This cap closes one end of a vacuum gripper's hollow body and carries its ejector. Heights count from the body's underside, x from the middle.

- Body end: 130 x 60, top 119 wide. M5 threads at (±60, 12.5) and (±58.5, 51), up to 0.5 out of place; 4 mm dowel holes at (±60, 5). A 2 mm rubber gasket, to be squeezed to 1.5, surrounds the chamber, which spans 107 between its lower bosses and 69 between the slot walls above height 44; floor ribs reach 8.5, the roof is at 57.5.
- Ejector, 5 mm inside the body's end: M5 at (0, 19) and (0, 31), dowels at (±40, 25), 16 mm exhausts at (±19, 25), sealed from the vacuum by a 2 mm gasket.
- Supply tube at (12, 47.5): 11.9 end that reaches 7 past the ejector's end, O-ring for a 12 bore, 6 bar.
- On top (ISO 16030): G1/4 to the tube, G1/8 to the chamber. G1/2 at the exhausts.
- The foam pad continues underneath, 1 mm below the body.

200 a year.

Ports on three faces and a stepped inner side suit milling from 6061-T6 flat bar; the cap is then anodised. The plate is 19 thick because a G1/4 fitting needs a 19 flat, and its top edge stays unrounded for the same reason.

Four corner lands, 1.5 high, touch the body and set the gasket's squeeze. The screws and dowels pass through them, outside the gasket. A spigot reaches 5 further into the chamber: it stops the vacuum from pulling the gasket in and seats the ejector. The corner holes are 6 mm, which absorbs the threads' error.

The tube enters a reamed 12 mm socket with a 30° lead-in for its O-ring. A groove 4 wide and 1.5 deep loops round both exhausts. A relief of the same depth crosses the two ejector screws inside it, so no thin skin is left between hole and groove. The underside drops 1 mm to carry the pad level.

CAD program (CadQuery, mm):

```python
"""Supply cap. The end cap with the ejector's exhausts, seal groove, screws and dowels; its G1/4 port feeds the supply tube."""

from math import asin, cos, radians, sin, tan
import cadquery as cq

WIDTH = 130
LEAD = 0.4  # lead-in chamfer of holes, bores and spigots
CARBIDE_POINT = 140
SEAL_LEAD, SEAL_LEAD_ANGLE = 0.5, 30  # lead-in of the bores that an O-ring enters
GASKET_GAP = 1.5  # metal meets metal beside the 2 mm gaskets: 25 % squeeze, and 14 % on sheet that is 0.25 thin
GASKET_GROOVE_W = 4
HEIGHT = 60
TOP_W = 119
SHOULDER_H = 18
CORNER_R = 2.5
WALL = 2.5
SLOT_X = 45
SLOT_W = 16
SLOT_DEEP = 13.5
RIB_H = 8.5
BOSS_W, BOSS_H = 11.5, 19.5  # corner bosses round the lower channels
SCREW_CHANNELS = [(side * x, z) for side in (-1, 1) for x, z in ((60, 12.5), (58.5, 51))]  # closed channels for the caps' screws
CAP_DOWELS = [(side * 60, 5) for side in (-1, 1)]  # jig-drilled in solid metal, so the profile's tolerance doesn't move them
CAP_T = 19  # also the flat round each port: ISO 16030 asks for 19 at G1/4 and 15 at G1/8
CAP_EDGE_R = 2  # on the sides only; the top stays flat for the fittings' seals
CAP_HOLE_D = 6  # takes up 1 mm of error in the pitch of the extruded screw channels
LANDS = [(0, BOSS_W - WALL, BOSS_H - WALL), (HEIGHT, 10.5, 13)]  # level, width and height of the corner lands that bear on the body
LAND_R = 2
SPIGOT_L, SPIGOT_PLAY, SPIGOT_R = 5, 1.5, 3  # the spigot enters the chamber, keeps the gasket from being sucked in and seats the ejector
SPIGOT_W, SPIGOT_TOP_W = 101, 2 * (SLOT_X - SLOT_W / 2 - WALL - SPIGOT_PLAY)
SPIGOT_Z, SPIGOT_TOP_Z = RIB_H + SPIGOT_PLAY, HEIGHT - WALL - SPIGOT_PLAY
SPIGOT_Y = GASKET_GAP + SPIGOT_L
SEAT_W, SEAT_DEEP = 10, 5.5  # seats of the M5 heads; the outer ones run out at the sides
AIR_X, SENSE_X = 12, -26  # ports in the top face
G12_D = 20.955
G12_CORE = 19
G14_D = 13.157
G14_CORE = 11.8
G18_D = 9.728
G18_CORE = 8.8
PORT_THREAD, PORT_DEEP = 12.2, 18
CROSS_Z, CROSS_D = 47.5, 7  # cross holes from the ports to the inner face
EXHAUST_X, EXHAUST_D, EXHAUST_THREAD, EXHAUST_DEEP = 19, 16, 14, 17.5
EXHAUST_SEAL_R = 11  # the ejector gasket's loop round the exhausts and the screws between them
FILM_T = 0.5
TAPE_T = 0.5
CAP_DROP = TAPE_T + FILM_T  # the caps' undersides lie flush with the film and carry the pad's ends
HOUSING_H = 26
HOUSING_Z = 12
NOZZLE_Z = HOUSING_Z + HOUSING_H / 2
REAM_STOCK, REAM_SHORT = 0.2, 0.5  # a reamed seat ends in a short step of its drilled size
EXHAUSTS = [(side * EXHAUST_X, NOZZLE_Z) for side in (-1, 1)]
HOUSING_SCREWS = [(0, NOZZLE_Z + rise) for rise in (-6, 6)]
HOUSING_DOWELS = [(side * 40, NOZZLE_Z) for side in (-1, 1)]
SOCKET_D = 12
CAP_SOCKET_DEEP = 8
M5 = (5, 0.8, 4.2, 5.5)
DOWEL_PRESS_D, DOWEL_DRILL_D = 3.98, 3.8  # reamed for the press fit, drilled before reaming
DOWEL_DEEP, DOWEL_ROOM = 6, 1.5


def hole_form(*steps, lead=LEAD, lead_angle=45):
    """A hole down from z = 0 through (diameter, depth) steps, with a chamfered mouth and the drill's point."""
    mouth, (last_d, last_deep) = steps[0][0] / 2, steps[-1]
    corners, top = [(0, 0), (mouth + lead, 0)], lead / tan(radians(lead_angle))
    for d, deep in steps:
        corners += [(d / 2, -top), (d / 2, -deep)]
        top = deep
    corners.append((0, -last_deep - last_d / 2 / tan(radians(CARBIDE_POINT / 2))))
    return cq.Workplane("XZ").polyline(corners).close().revolve(360, (0, 0, 0), (0, 1, 0))


def dowel_form():
    return hole_form((DOWEL_PRESS_D, DOWEL_DEEP), (DOWEL_DRILL_D, DOWEL_DEEP + DOWEL_ROOM))


def socket_form(d, deep, passage):
    """A reamed, flat-bottomed seat for an O-ring, and the (diameter, depth) passage behind it."""
    return hole_form((d, deep - REAM_SHORT), (d - REAM_STOCK, deep), passage, lead=SEAL_LEAD, lead_angle=SEAL_LEAD_ANGLE)


def on_end(y, facing, spots):
    """Places for holes at (x, z) spots in a face at y that looks toward +Y (1) or -Y (-1)."""
    return [cq.Location((x, y, z), (-90 * facing, 0, 0)) for x, z in spots]


def drill(body, form, places):
    """Cut a hole's form from the body at each place."""
    for place in places:
        body = body.cut(cq.Workplane(obj=form.val().moved(place)))
    return body


def outline_block():
    """The cap's full thickness in the outline of the body: flat top, curved shoulders."""
    side, knee = WIDTH / 2, HEIGHT - SHOULDER_H
    run = side - TOP_W / 2
    shoulder_r = (run**2 + SHOULDER_H**2) / (2 * run)  # upright at the knee
    half = asin(SHOULDER_H / shoulder_r) / 2
    mid_x, mid_z = side - shoulder_r * (1 - cos(half)), knee + shoulder_r * sin(half)
    return (
        cq.Workplane("XZ", origin=(0, GASKET_GAP, 0))
        .moveTo(-side, -CAP_DROP)
        .lineTo(side, -CAP_DROP)
        .lineTo(side, knee)
        .threePointArc((mid_x, mid_z), (TOP_W / 2, HEIGHT))
        .lineTo(-TOP_W / 2, HEIGHT)
        .threePointArc((-mid_x, mid_z), (-side, knee))
        .close()
        .extrude(GASKET_GAP + CAP_T)
    )


def spigot_block():
    shoulder_z = SPIGOT_TOP_Z - SLOT_DEEP
    return (
        cq.Workplane("XZ")
        .polyline([
            (-SPIGOT_W / 2, SPIGOT_Z),
            (SPIGOT_W / 2, SPIGOT_Z),
            (SPIGOT_W / 2, shoulder_z),
            (SPIGOT_TOP_W / 2, shoulder_z),
            (SPIGOT_TOP_W / 2, SPIGOT_TOP_Z),
            (-SPIGOT_TOP_W / 2, SPIGOT_TOP_Z),
            (-SPIGOT_TOP_W / 2, shoulder_z),
            (-SPIGOT_W / 2, shoulder_z),
        ])
        .close()
        .extrude(-SPIGOT_Y)
        .edges("|Y")
        .fillet(SPIGOT_R)
        .faces(">Y")
        .edges()
        .chamfer(LEAD)
    )


def gasket_seat():
    """The gasket's layer without the four corner lands."""
    seat = cq.Workplane("XZ").rect(2 * WIDTH, 4 * HEIGHT).extrude(-GASKET_GAP)
    for z, width, height in LANDS:
        lands = (
            cq.Workplane("XZ")
            .pushPoints([(-WIDTH / 2, z), (WIDTH / 2, z)])
            .rect(2 * width, 2 * height)
            .extrude(-GASKET_GAP)
            .edges("|Y")
            .fillet(LAND_R)
        )
        seat = seat.cut(lands)
    return seat


def make_end_cap():
    """Its gasket lies on y = 0, and lands and spigot stand above that."""
    block = outline_block()
    cap = (
        block.faces("<Y")
        .edges("not |X")
        .fillet(CAP_EDGE_R)
        .intersect(block.edges("|Y").edges("<Z or >Z").fillet(CORNER_R))
        .cut(gasket_seat())
        .union(spigot_block())
    )

    # seats of the four corner screws, open to the sides
    seats = [(x + (SEAT_W if x > 0 else -SEAT_W), z) for x, z in SCREW_CHANNELS]
    cap = (
        cap.copyWorkplane(cq.Workplane("XZ", origin=(0, -CAP_T, 0)))
        .pushPoints(seats)
        .slot2D(3 * SEAT_W, SEAT_W)
        .cutBlind(-SEAT_DEEP)
        .pushPoints(SCREW_CHANNELS)
        .circle(CAP_HOLE_D / 2)
        .cutBlind(-(CAP_T + SPIGOT_Y))
    )
    cap = drill(cap, dowel_form(), on_end(GASKET_GAP, 1, CAP_DOWELS))
    for x, thread, core in ((AIR_X, G14_D, G14_CORE), (SENSE_X, G18_D, G18_CORE)):
        port = hole_form((thread, PORT_THREAD), (core, PORT_DEEP))
        cap = drill(cap, port, [cq.Location((x, -CAP_T / 2, HEIGHT))])
    return cap


cap = make_end_cap()

# a loop round the exhausts and the screws between them
cap = (
    cap.copyWorkplane(cq.Workplane("XZ", origin=(0, SPIGOT_Y, 0)))
    .pushPoints([(0, NOZZLE_Z)])
    .slot2D(2 * (EXHAUST_X + EXHAUST_SEAL_R) + GASKET_GROOVE_W, 2 * EXHAUST_SEAL_R + GASKET_GROOVE_W)
    .slot2D(2 * (EXHAUST_X + EXHAUST_SEAL_R) - GASKET_GROOVE_W, 2 * EXHAUST_SEAL_R - GASKET_GROOVE_W)
    .cutBlind(GASKET_GAP)
    .pushPoints([(0, NOZZLE_Z)])  # a relief inside the seal, so that no skin stands between the screw holes and the groove
    .rect(GASKET_GROOVE_W, 2 * EXHAUST_SEAL_R)
    .cutBlind(GASKET_GAP)
)

# both ports open at the spigot's face
cross = (CROSS_D, SPIGOT_Y + CAP_T / 2)
cap = drill(cap, hole_form(cross), on_end(SPIGOT_Y, 1, [(SENSE_X, CROSS_Z)]))
cap = drill(cap, socket_form(SOCKET_D, CAP_SOCKET_DEEP, cross), on_end(SPIGOT_Y, 1, [(AIR_X, CROSS_Z)]))

exhaust = hole_form((G12_D, EXHAUST_THREAD), (G12_CORE, EXHAUST_DEEP), (EXHAUST_D, CAP_T + SPIGOT_Y))
cap = drill(cap, exhaust, on_end(-CAP_T, -1, EXHAUSTS))
cap = drill(cap, hole_form((SEAT_W, SEAT_DEEP), (M5[3], CAP_T + SPIGOT_Y)), on_end(-CAP_T, -1, HOUSING_SCREWS))
cap = drill(cap, dowel_form(), on_end(SPIGOT_Y, 1, HOUSING_DOWELS))

result = cap
```
